Two parallel beams, 220 mm apart, form the backbone of a robot's fork gripper. Each hangs under a mounting plate, held at the gripper's middle and 120 mm to either side of it. From its underside hang the two fork carriers, fixed 122 and 170 mm from the middle at both ends, and fitters must be able to shift them by a few millimetres to set the forks level. A valve box is screwed to one end face, 360 mm from the middle, at two points 40 mm apart in height. Each carrier pulls on the beam with about 540 N when a load is lifted sharply. The gripper's weight counts against the robot's payload. The halls are dusty; 600 beams are needed a year.

Carriers that can be shifted ask for slots, not holes, so I take a standard slotted aluminium profile, 40 × 80, and saw it to length. It is light, and slot nuts hold it to the plate above and the carriers below without any drilling.

The profile stands upright. The pull acts at most 50 mm beyond the last plate screw, which makes 540 N × 50 mm = 27 N m, little for a section 80 deep. The slots are 8 wide and run to the open ends, where the nuts slide in.

A length of 720 puts the valve box's face at 360. The profile's two core holes lie 20 above and below its middle, just where the box needs its screws, so one end is simply tapped M8. The beam is too long for the deburring drum, and its sawn edges are broken 0.4 by grinder.

CAD program (FreeCAD, mm):

```python
"""Hand beam."""

import FreeCAD as App
import Part
from FreeCAD import Vector

EDGE_BREAK = 0.4  # on the cut edges of plates and sections that are too large for the tumbler
RAIL_L = 720
RAIL_W = 40
RAIL_H = 80
RAIL_SLOT = [(-4.1, 0), (-4.1, 4), (-9, 4), (-9, 7), (-4.5, 12), (4.5, 12), (9, 7), (9, 4), (4.1, 4), (4.1, 0)]  # slot 8: across, deep
RAIL_CORES = [(0, -20), (0, 20)]
RAIL_VOID = [(-16, -8), (16, -8), (16, 8), (-16, 8)]
RAIL_HALF = [(-RAIL_W / 2 + 2, -RAIL_H / 2), *[(a, d - RAIL_H / 2) for a, d in RAIL_SLOT], (RAIL_W / 2 - 2, -RAIL_H / 2), (RAIL_W / 2, -RAIL_H / 2 + 2),
             *[(RAIL_W / 2 - d, z + a) for _, z in RAIL_CORES for a, d in RAIL_SLOT], (RAIL_W / 2, RAIL_H / 2 - 2)]
RAIL_SECTION = RAIL_HALF + [(-y, -z) for y, z in RAIL_HALF]
END_THREAD_D = 8
END_THREAD_DEPTH = 18


def bar(section):
    """A section of (y, z) points, extruded over the length of the rail."""
    points = [Vector(-RAIL_L / 2, y, z) for y, z in section]
    return Part.Face(Part.makePolygon(points + points[:1])).extrude(Vector(RAIL_L, 0, 0))


part = bar(RAIL_SECTION)
end_edges = [e for e in part.Edges if abs(e.CenterOfMass.x) > RAIL_L / 2 - 0.01]
part = part.makeChamfer(EDGE_BREAK, end_edges)
part = part.cut(bar(RAIL_VOID))

# Threads are plain
for y, z in RAIL_CORES:
    part = part.cut(Part.makeCylinder(3.4, RAIL_L, Vector(-RAIL_L / 2, y, z), Vector(1, 0, 0)))
    part = part.cut(Part.makeCylinder(END_THREAD_D / 2, END_THREAD_DEPTH, Vector(RAIL_L / 2, y, z), Vector(-1, 0, 0)))

result = part
Part.show(result)
```
